A small servo motor drives a strain wave gear in a robot's forearm joint. This part holds the motor and closes the gear's grease room. Depths are from the face it is screwed against, toward the motor.

- That face has four holes on a 73 mm circle, with M4 threads behind them.
- Out of it stand the gear's fixed ring, 60 mm across and up to 3 mm deep, with twelve evenly spaced screw heads up to 6 mm deep on a 54 mm circle, one of them in line with each of those four holes, and a rotating hub 19 mm across, up to 7.6 mm deep. The hub's M3 set screw lies at 5.3 mm and is tightened with the motor in place.
- Motor: spigot 30 mm × 2.5, two M4 screws on a 46 mm circle, shaft 8 mm, 18 mm long. The shaft must reach past the set screw.
- Shaft seal 8 × 18 × 4 mm. Grease must go in and air come out from the motor's side.
- All must pass an 84 mm bore.
- Motor 0.64 kg, 0.32 N m. 300 a year.

Loads are small, and what counts is that motor and seal share the gear's axis. I turn the mount from 6061-T6 bar, 82 mm across to pass the 84 mm bore.

It is 16.5 mm thick, so the 18 mm motor shaft reaches 9 mm into the gear's hub, well past its set screw. On the gear's side a pocket 60 mm wide and 8.5 mm deep clears the screw heads by 2.5 mm and the hub by 0.9 mm. The 8 mm floor holds the rest in line: a 30 mm register for the motor, a thin web with a 14 mm hole, and the 18 mm seal bore.

Four 4.5 mm holes pass the long M4 screws. Two M4 threads on 46 mm take the motor. Their drill goes 8.9 mm deep and breaks through the 8 mm floor into the grease, so the motor's screws must be set with thread lock, which seals them. Two more on a 53 mm circle open into the pocket as grease inlet and vent. A 3.3 mm hole from the side lets a key reach the set screw, and its M4 mouth is plugged afterwards.

CAD program (build123d, mm):

```python
"""Roll motor mount. It is screwed against the spline seat's face at z = -8, and the motor lies toward -z."""

import math
from collections import namedtuple
from build123d import *

X, Y, Z = Vector(1, 0, 0), Vector(0, 1, 0), Vector(0, 0, 1)
DRILL_POINT = 140
Flat = namedtuple("Flat", "at up along length width stock")  # a face, with the stock above it
Ring = namedtuple("Ring", "at up outer inner height spigot", defaults=(0,))  # a round face; spigot: height of the pilot left inside it
Bore = namedtuple("Bore", "at up steps")  # steps: (diameter, depth, diameter as cast)
Slot = namedtuple("Slot", "a b up width height")  # a round-ended pocket with its floor from a to b
Bevel = namedtuple("Bevel", "a b up d")  # the track of a 90 degree chamfer mill whose tip runs from a to b
Undercut = namedtuple("Undercut", "at up d width bore")  # a groove or back face inside a bore
Drilled = namedtuple("Drilled", "at up d depth sink point", defaults=(None, DRILL_POINT))  # sink: a counterbore's (diameter, depth)
Reamed = namedtuple("Reamed", "at up d depth")
Tapped = namedtuple("Tapped", "at up d depth")
Round = namedtuple("Round", "start outside inside crown", defaults=((), 0))  # turned about z, in steps of (diameter, up to z); crown: the last edge's radius
Seal = namedtuple("Seal", "bore outside width")


def frame(at, up):
    """The plane through a point that faces up; its x follows the piece's x where it can."""
    return Plane(at, x_dir=Y if abs(up.X) > 0.99 else X - up * up.X, z_dir=up)


def circle(at, up, diameter, angles, start=0):
    """Points on a bolt circle: a count, or the angles themselves."""
    angles = [start + 360 * k / angles for k in range(angles)] if isinstance(angles, int) else angles
    return [frame(at, up).from_local_coords(Vector(diameter / 2, 0).rotate(Axis.Z, a)) for a in angles]


def shifted(points, by):
    return [Vector(p) + by for p in points]


def plug_taps(ways):
    """The M4 threads that close the mouths of drilled ways."""
    return [Tapped(way.at, way.up, 4, 4.5) for way in ways]


LEAD_IN = 0.5
CHAMFER_REACH = 35
PITCH = {3: 0.5, 4: 0.7, 5: 0.8, 6: 1, 8: 1.25, 10: 1.5, 12: 1.75, 16: 1.5}
SPLINE_D = 60
SET_SCREW_Z = 8.8
SMALL_MOTOR_PCD = 46
INPUT_SEAL = Seal(8, 18, 4)
ROLL_SEAT = -4.5
ROLL_MOTOR_Z = -24.5
NOSE_SEAT_TAPS = Tapped(circle((0, 0, 0), Z, 73, 8), -Z, 4, 12)
SPLINE_SEAT = Round(-8, [(83.97, 0), (63.99, 10)], [(SPLINE_D, ROLL_SEAT), (46, 10)])  # both its faces are bedded in liquid gasket
MOUNT_SEAL_Z = -20.5
MOTOR_MOUNT = Round(ROLL_MOTOR_Z, [(82, SPLINE_SEAT.start)], [(30, -21.7), (14, MOUNT_SEAL_Z), (INPUT_SEAL.outside, MOUNT_SEAL_Z + INPUT_SEAL.width), (SPLINE_D, SPLINE_SEAT.start)])
MOUNT_HOLES = Drilled(shifted(NOSE_SEAT_TAPS.at[::2], Z * ROLL_MOTOR_Z), -Z, 4.5, 17.5)
MOUNT_TAPS = Tapped(circle((0, 0, ROLL_MOTOR_Z), Z, SMALL_MOTOR_PCD, 2, 45), -Z, 4, 7.5)
MOUNT_ACCESS = [Drilled([Vector(41, 0, ROLL_SEAT - SET_SCREW_Z).rotate(Axis.Z, 45)], X.rotate(Axis.Z, 45), 3.3, 12)]  # for the set screw's key
MOUNT_PLUG_TAPS = plug_taps(MOUNT_ACCESS)
MOUNT_GREASE_TAPS = Tapped(circle((0, 0, ROLL_MOTOR_Z), Z, 53, 2, 90), -Z, 4, 10)  # inlet and vent, open on the motor's side


def outline(*corners):
    """A face round circles (x, y, r), anticlockwise, joined by tangents. r = 0 is a sharp corner, r < 0 a hollow."""
    runs = []
    for (x0, y0, r0), (x1, y1, r1) in zip(corners, corners[1:] + corners[:1]):
        angle = math.atan2(y1 - y0, x1 - x0) - math.acos((r0 - r1) / math.hypot(x1 - x0, y1 - y0))
        normal = Vector(math.cos(angle), math.sin(angle))
        runs.append((Vector(x0, y0) + normal * r0, Vector(x1, y1) + normal * r1))
    edges = []
    for (a, b), (c, _) in zip(runs, runs[1:] + runs[:1]):
        edges.append(Edge.make_line(a, b))
        if (c - b).length > 1e-6:
            edges.append(Edge.make_tangent_arc(b, b - a, c))
    return Face(Wire(edges))


def panel(x0, x1, y0, y1, r=0):
    return outline((x0 + r, y0 + r, r), (x1 - r, y0 + r, r), (x1 - r, y1 - r, r), (x0 + r, y1 - r, r))


def spun(*points, plane=Plane.XY):
    """A section of (radius, height) revolved about the plane's normal."""
    with BuildPart() as body:
        revolve(Face(Wire.make_polygon([(r, 0, z) for r, z in points])), Axis.Z)
    return body.part.moved(plane.location)


def tube(outer, inner, z0, z1, plane=Plane.XY):
    return spun((inner / 2, z0), (outer / 2, z0), (outer / 2, z1), (inner / 2, z1), plane=plane)


def section_of(piece):
    """The (radius, z) corners of a turned piece, anticlockwise, with a lead-in on every outer edge."""
    def stairs(steps):
        return [(d / 2, z) for (d, to), since in zip(steps, [piece.start] + [to for _, to in steps]) for z in (since, to)]

    end = piece.outside[-1][1]
    inside = list(piece.inside) + ([] if piece.inside and piece.inside[-1][1] == end else [(0, end)])
    corners, points = [Vector(p) for p in stairs(piece.outside) + stairs(inside)[::-1]], []
    for before, at, after in zip(corners[-1:] + corners, corners, corners[1:] + corners):
        a, b = at - before, after - at
        if at.X > 0 and a.cross(b).Z > 0:
            size = LEAD_IN if min(a.length, b.length) > 3 * LEAD_IN else 0.3
            size = piece.crown if piece.crown and at.Y == end and a.Y > 0 else size
            points += [at - a.normalized() * size, at + b.normalized() * size]
        else:
            points.append(at)
    return [(round(p.X, 4), round(p.Y, 4)) for p in points]


def drill_point(d, angle=DRILL_POINT):
    return d / 2 / math.tan(math.radians(angle / 2))


def pilot_drill(hole):
    """Diameter and depth of the drill that goes before a tap or reamer."""
    if isinstance(hole, Tapped):
        return round(hole.d - PITCH[hole.d] + 0.001, 1), hole.depth + 2 * PITCH[hole.d]
    return (round(hole.d - 0.2, 1), hole.depth + 1) if isinstance(hole, Reamed) else (hole.d, hole.depth)


def removed_by(cut):
    """The solids that a machined feature takes away."""
    if isinstance(cut, Flat):
        place = Plane(cut.at, x_dir=cut.along, z_dir=cut.up)
        return [Solid.extrude(place * panel(-cut.length / 2, cut.length / 2, -cut.width / 2, cut.width / 2), cut.up * cut.stock)]
    if isinstance(cut, Slot):
        run = Vector(cut.b) - Vector(cut.a)
        place = Plane(cut.a, x_dir=run, z_dir=cut.up)
        return [Solid.extrude(place * outline((0, 0, cut.width / 2), (run.length, 0, cut.width / 2)), cut.up * cut.height)]
    if isinstance(cut, Bevel):
        run, r = Vector(cut.b) - Vector(cut.a), cut.d / 2
        return [Solid.extrude(Plane(cut.a, x_dir=cut.up, z_dir=run) * outline((0, 0, 0), (r, -r, 0), (r, r, 0)), run)]
    if isinstance(cut, Undercut):
        return [tube(cut.d, 0, -cut.width, 0, frame(cut.at, cut.up))]
    if isinstance(cut, Ring):
        r = cut.inner / 2
        wall = [(r - LEAD_IN, cut.height + 1), (r - LEAD_IN, cut.spigot), (r, cut.spigot - LEAD_IN)] if cut.spigot else [(r, cut.height)]
        return [spun((r, 0), (cut.outer / 2, 0), (cut.outer / 2, wall[0][1]), *wall, plane=frame(cut.at, cut.up))]
    if isinstance(cut, Bore):
        points, top = [(0, 0)], 0
        for d, depth, _ in cut.steps:
            points += [(d / 2 + LEAD_IN, -top), (d / 2, -top - LEAD_IN), (d / 2, -depth)] if top < CHAMFER_REACH else [(d / 2, -top), (d / 2, -depth)]
            top = depth
        return [spun(*points, (0, -top), plane=frame(cut.at, cut.up))]
    d, depth = pilot_drill(cut)
    mouth = cut.sink if isinstance(cut, Drilled) else (cut.d, cut.depth)
    points = [(mouth[0] / 2, 0), (mouth[0] / 2, -mouth[1]), (d / 2, -mouth[1])] if mouth else [(d / 2, 0)]
    hole = spun((0, 0), *points, (d / 2, -depth), (0, -depth - drill_point(d, getattr(cut, "point", DRILL_POINT))))
    return [hole.moved(frame(p, cut.up).location) for p in cut.at]


def listed(*features):
    """Features one by one, out of lists and out of tables by side."""
    for feature in features:
        if isinstance(feature, (list, dict)):
            yield from listed(*(feature.values() if isinstance(feature, dict) else feature))
        else:
            yield feature


def machine(*features):
    """Cuts machined features from the piece that is being built."""
    if features:
        add([solid for feature in listed(*features) for solid in removed_by(feature)], mode=Mode.SUBTRACT)


def turned(piece, *features):
    with BuildPart() as part:
        add(spun(*section_of(piece)))
        if piece.crown:
            d, end = piece.outside[-1]
            with Locations((0, 0, end - piece.crown)):
                Torus(d / 2 - piece.crown, piece.crown)
        machine(*features)
    return part.part


result = turned(MOTOR_MOUNT, MOUNT_HOLES, MOUNT_TAPS, MOUNT_GREASE_TAPS, MOUNT_ACCESS, MOUNT_PLUG_TAPS)
```
